We need the outer cup of a child's prosthetic wrist. It stays on the forearm, and the hand's drive unit plugs into it from above.

Heights are from the forearm face, positions from the wrist axis.
- Forearm: end plate 38 mm across; four M3 screws on a 30 mm circle, at 45° and every 90°, entering up to 5.5 mm. Stay within 2 mm of the plate's edge.
- Drive unit: 33.96 mm across; its 35 mm flange rests on your rim at 21.5. Four radial M3 threads at height 14.7, at 35° and every 90°, hold it.
- A gearmotor hangs under it down to 1.4, 12 mm wide, from x = -14.2 to 16.8; beyond x = 13 it narrows to a round nose of 4.8 mm radius. Everything else there keeps clear of the forearm's screw tips and stays above 4.6, except a socket 6 × 2.9 mm at (0, -10.25), mouth at 1.75, whose plug comes from below.

Loads: 1.3 N m bending, 0.8 N m twist, a 1 m drop. 300 a year.

The cup must centre the drive unit, carry four forearm threads and still let a motor hang almost to the face. I turn it from 6061-T6, with bore, rim and outside in one chucking so that they run true, then mill the floor and anodise.

The 34 mm bore gives the unit 0.04 mm of play, and a 2 mm wall brings the outside to the end plate's 38 mm. Above 17 mm the wall tapers to 35.4 mm, to meet the flange.

The floor is 4.5 mm thick, which gives the M3 threads nine turns. Only under the motor does a trough, 13 mm wide, go down to 1.2 mm. It stays clear of the threads.

An 8 × 4.4 mm window lets the plug reach its socket. Each radial screw gets a flat seat 6 mm across with 1.3 mm of wall beneath it. An M3 pan head, 2.4 mm high, then stands 1.7 mm beyond the end plate's edge.

The model, in FreeCAD:

```python
"""Wrist housing."""

import math
import FreeCAD as App
import Part
from FreeCAD import Vector


def polar(radius, angle, about=Vector(0, 0, 0)):
    return about + Vector(radius * math.cos(math.radians(angle)), radius * math.sin(math.radians(angle)), 0)


FLOAT = 0.1  # a small gap
LEAD_IN = 0.3
CLEAR = {1.6: 1.8, 2: 2.2, 3: 3.4}  # clearance holes
WRIST_D, WRIST_TOP_D = 38, 35
CONE_Z = 17
HOUSING_TOP = 21.5
RADIAL_Z, RADIAL_SEAT_R, RADIAL_SPOT_D, RADIAL_FIRST = 14.7, 18.3, 6, 35
RADIAL_ANGLES = [RADIAL_FIRST + 90 * k for k in range(4)]
WRIST_BORE, FLOOR_T, TROUGH_Z, TROUGH_W, TROUGH_CORNER = 34, 4.5, 1.2, 13, 3
MOUNT_PCD = 30  # four M3 for the end plate of the forearm socket, whose screws go in 5.5 at most
MOUNT_HOLES = [polar(MOUNT_PCD / 2, 45 + 90 * k) for k in range(4)]
SOCKET, SOCKET_WINDOW = (0, -10.25), (8, 4.4, 1.5)  # for the forearm's JST SH plug
Z_AXIS = Vector(0, 0, 1)


def section(*points):
    """A half section for revolving about z: (radius, z), or (radius, z, chamfer)."""
    spots, out = [Vector(p[0], 0, p[1]) for p in points], []
    for k, (p, spot) in enumerate(zip(points, spots)):
        if len(p) > 2:
            out += [spot + (spots[n % len(spots)] - spot).normalize() * p[2] for n in (k - 1, k + 1)]
        else:
            out.append(spot)
    return Part.Face(Part.makePolygon(out + out[:1]))


def trough():
    """The room for the gearmotor in the housing's floor."""
    r = WRIST_BORE / 2 - FLOAT
    y = TROUGH_W / 2 - TROUGH_CORNER
    x = math.sqrt((r - TROUGH_CORNER) ** 2 - y ** 2)  # centres of the corner arcs
    turn = math.degrees(math.atan2(y, x))
    middle = (90 + turn) / 2
    half = [
        Part.Arc(Vector(x, -TROUGH_W / 2, 0), polar(TROUGH_CORNER, -middle, Vector(x, -y, 0)), polar(r, -turn)).toShape(),
        Part.Arc(polar(r, -turn), Vector(r, 0, 0), polar(r, turn)).toShape(),
        Part.Arc(polar(r, turn), polar(TROUGH_CORNER, middle, Vector(x, y, 0)), Vector(x, TROUGH_W / 2, 0)).toShape(),
        Part.LineSegment(Vector(x, TROUGH_W / 2, 0), Vector(-x, TROUGH_W / 2, 0)).toShape(),
    ]
    return Part.Face(Part.Wire(half + [e.rotated(Vector(0, 0, 0), Z_AXIS, 180) for e in half]))


def radial(angle, radius, diameter, length):
    """A cylinder on the wrist's side, pointing outward from the radius."""
    return Part.makeCylinder(diameter / 2, length, polar(radius, angle, Vector(0, 0, RADIAL_Z)), polar(1, angle))


housing = section((0, 0), (WRIST_D / 2, 0, 0.4), (WRIST_D / 2, CONE_Z), (WRIST_TOP_D / 2 + 0.2, HOUSING_TOP), (WRIST_BORE / 2, HOUSING_TOP, LEAD_IN),
                  (WRIST_BORE / 2, FLOOR_T), (0, FLOOR_T)).revolve(Vector(0, 0, 0), Z_AXIS, 360)

room = trough().translated(Vector(0, 0, TROUGH_Z))
housing = housing.cut(room.extrude(Vector(0, 0, FLOOR_T - TROUGH_Z)))

width, height, corner = SOCKET_WINDOW
window = Part.makeBox(width, height, FLOOR_T, Vector(SOCKET[0] - width / 2, SOCKET[1] - height / 2, 0))
window = window.makeFillet(corner, [e for e in window.Edges if e.BoundBox.ZLength > FLOOR_T / 2])
housing = housing.cut(window)
for spot in MOUNT_HOLES:
    housing = housing.cut(Part.makeCylinder(1.5, FLOOR_T, spot))

for a in RADIAL_ANGLES:
    housing = housing.cut(radial(a, RADIAL_SEAT_R, RADIAL_SPOT_D, 2))
    housing = housing.cut(radial(a, RADIAL_SEAT_R - 2, CLEAR[3], 2))

result = housing.removeSplitter()
Part.show(result)
```
